The small rollers round a toy car's mecanum wheels need a gripping surface. A wheel has eight, a car 32, so 3,200,000 are made a year.

- The surface goes on a polypropylene core, 20.8 mm long, 7.1 across in the middle and 6.8 at the ends. The core turns on a pin; its last 1.4 mm at each end must stay bare.
- The roller's axis passes 21.5 mm from the wheel's axis, tilted 45 degrees to it. The wheel must roll on a radius of 26.5 mm.
- The wheel's plates leave a round space 11.2 across for the roller.
- Each wheel carries about 1 N, on wood, tile and rug. On a ramp it needs a friction coefficient of 0.51.
- It mustn't slip round or creep off the core.

Grip calls for a soft material, and 3.2 million pieces a year rule out fitting sleeves by hand. So I injection mould a TPE tread straight over the core, which holds it without glue or a separate fitting step.

The outside follows the wheel's circle. In the middle the radius is 26.5 − 21.5 = 5 mm. At 9 mm from the middle, with the axis tilted 45 degrees, it is √(26.5² − 9²/2) − 21.5 = 4.2 mm, and I take off another 0.1 mm at the ends. The barrel is therefore 18 mm long, 10 mm across the middle and 8.25 mm at the ends. A plain cylinder would give the wheel a bump at each roller's end.

The tread is about 1.45 mm thick in the middle and 0.7 mm at the ends. The core's slight belly helps to keep it from creeping off. The gate sits in a dimple 0.15 mm deep, so its stub doesn't touch the floor.

The part in build123d (millimetres):

```python
"""Roller tread. The barrel lies on the wheel's rolling circle."""

import math
from build123d import *

WHEEL_R = 26.5
ROLLER_AT = 21.5
TREAD_L, CORE_L, CORE_D, CORE_BELLY, ROLLER_BORE = 18, 20.8, 6.8, 7.1, 2.2
GATE_MARK = (1.2, 0.15)  # in each tread


def both_sides(half):
    return [*half, *((x, -y) for x, y in reversed(half) if y)]


def rod(a, b, d, end_d=None):
    way = Vector(b) - Vector(a)
    plane = Plane(a, z_dir=way)
    return Solid.make_cone(d / 2, end_d / 2, way.length, plane) if end_d else Solid.make_cylinder(d / 2, way.length, plane)


def make_roller_core():
    """The bore bears in its middle and opens toward both ends."""
    half_section = [(CORE_D / 2, CORE_L / 2), (ROLLER_BORE / 2 + 0.1, CORE_L / 2), (ROLLER_BORE / 2, 2.5)]
    with BuildPart() as core:
        with BuildSketch(Plane.XZ) as half:
            Polygon((CORE_BELLY / 2, 0), *both_sides(half_section), align=None)
            fillet([v for v in half.vertices() if abs(v.X - CORE_D / 2) < 0.01], 0.7)
        revolve()
    return core.part


end = TREAD_L / 2
end_r = math.sqrt(WHEEL_R**2 - end**2 / 2) - ROLLER_AT - 0.1
with BuildPart() as tread:
    with BuildSketch(Plane.XZ):
        with BuildLine():
            ThreePointArc((end_r, -end), (WHEEL_R - ROLLER_AT, 0), (end_r, end))
            Polyline((end_r, end), (ROLLER_BORE, end), (ROLLER_BORE, -end), (end_r, -end))
        make_face()
    revolve()
    add([make_roller_core(), rod((WHEEL_R - ROLLER_AT - GATE_MARK[1], 0, 0), (WHEEL_R - ROLLER_AT + 0.1, 0, 0), GATE_MARK[0], GATE_MARK[0] + 0.5)], mode=Mode.SUBTRACT)

result = tread.part
```
